Five long extension springs run under an exercise carriage, fixed to it at one end. Users unhook some at the other end to change the load, and those must not drop to the floor.

1. The support is fixed under the carriage's board by 5 mm screws from above.
2. The springs' line is 50 mm below the board, at 0, ±60 and ±120 mm from the middle. The thickest spring is 32 mm across.
3. When hooked, the thickest spring sags 26 mm here and the thinner ones about as much. None may rub.
4. All five springs weigh 31 N, shared by two supports.
5. A cross tie passes 125 mm below the board.
6. The springs slide through it often, and must not catch.

Quantity: 800 a year.

With only some 16 N to carry, this is a question of clearances. A hooked heavy spring's underside can hang 50 + 16 + 26 = 92 mm below the board, so I put the slots' floors at 98 mm, which leaves 6 mm.

The piece is a beech board, 30 mm thick, 370 mm wide and 110 mm deep, which passes 15 mm over the tie. Five upright slots, 44 mm wide and 80 mm high, have round ends. They leave 16 mm of wood between neighbours and 12 mm underneath. Closed slots hold an unhooked spring on every side.

The slots' edges are rounded to 6 mm on both faces, so that the coils slide over them. The screws go in 164 mm from the middle, in the solid wood outside the slots, with pilot holes 34 mm deep. The board is routed and varnished.

The part in FreeCAD (millimetres):

```python
"""Spring rest. Holds up the springs that are unhooked; hooked ones run clear of it. z = 0 on top."""

import FreeCAD as App
import Part
from FreeCAD import Vector

PILOT = {3.5: 2.5, 4: 2.8, 4.8: 3.4, 5: 3.5, 5.5: 3.9, 6: 4.2}  # pilot hole in hardwood by screw size
BOARD = 30
SPRING_Y = [60 * i for i in range(-2, 3)]
DECK_Z = 344
PLY = 18
GAP = 6
BASE_Z = DECK_Z - 2 * PLY - GAP
REST_W = 370
REST_Z = 192
REST_SCREWS = (-164, 164)
REST_SLOT, REST_SLOT_Z, REST_R = 44, (204, 284), 6  # the floor lies below the sag of a hooked spring


def slot(y):
    r = REST_SLOT / 2
    bottom, top = (z - BASE_Z for z in REST_SLOT_Z)
    x = -BOARD
    a = Vector(x, y - r, bottom + r)
    b = Vector(x, y + r, bottom + r)
    c = Vector(x, y + r, top - r)
    d = Vector(x, y - r, top - r)
    wire = Part.Wire([
        Part.Arc(a, Vector(x, y, bottom), b).toShape(),
        Part.LineSegment(b, c).toShape(),
        Part.Arc(c, Vector(x, y, top), d).toShape(),
        Part.LineSegment(d, a).toShape(),
    ])
    return Part.Face(wire).extrude(Vector(2 * BOARD, 0, 0))


slots = [slot(y) for y in SPRING_Y]
pilots = [Part.makeCylinder(PILOT[5] / 2, 34, Vector(0, y, 0), Vector(0, 0, -1)) for y in REST_SCREWS]

# the rims of the slots, without the outline of the board
rims = App.BoundBox(
    -BOARD, SPRING_Y[0] - REST_SLOT / 2 - 1, REST_SLOT_Z[0] - BASE_Z - 1,
    BOARD, SPRING_Y[-1] + REST_SLOT / 2 + 1, REST_SLOT_Z[1] - BASE_Z + 1,
)

rest = Part.makeBox(BOARD, REST_W, BASE_Z - REST_Z, Vector(-BOARD / 2, -REST_W / 2, REST_Z - BASE_Z))
corners = [e for e in rest.Edges if e.BoundBox.XLength > 1 and e.CenterOfMass.z < REST_Z - BASE_Z + 1]
# only the two bottom edges that run through the thickness
corners = [e for e in corners if abs(e.CenterOfMass.x) < 1 and abs(e.CenterOfMass.y) > 1]
rest = rest.makeFillet(20, corners)
rest = rest.cut(slots)
rest = rest.makeFillet(
    REST_R,
    [e for e in rest.Edges if e.BoundBox.XLength < 1 and rims.isInside(e.CenterOfMass)],
)
rest = rest.cut(pilots)

result = rest
Part.show(result)
```
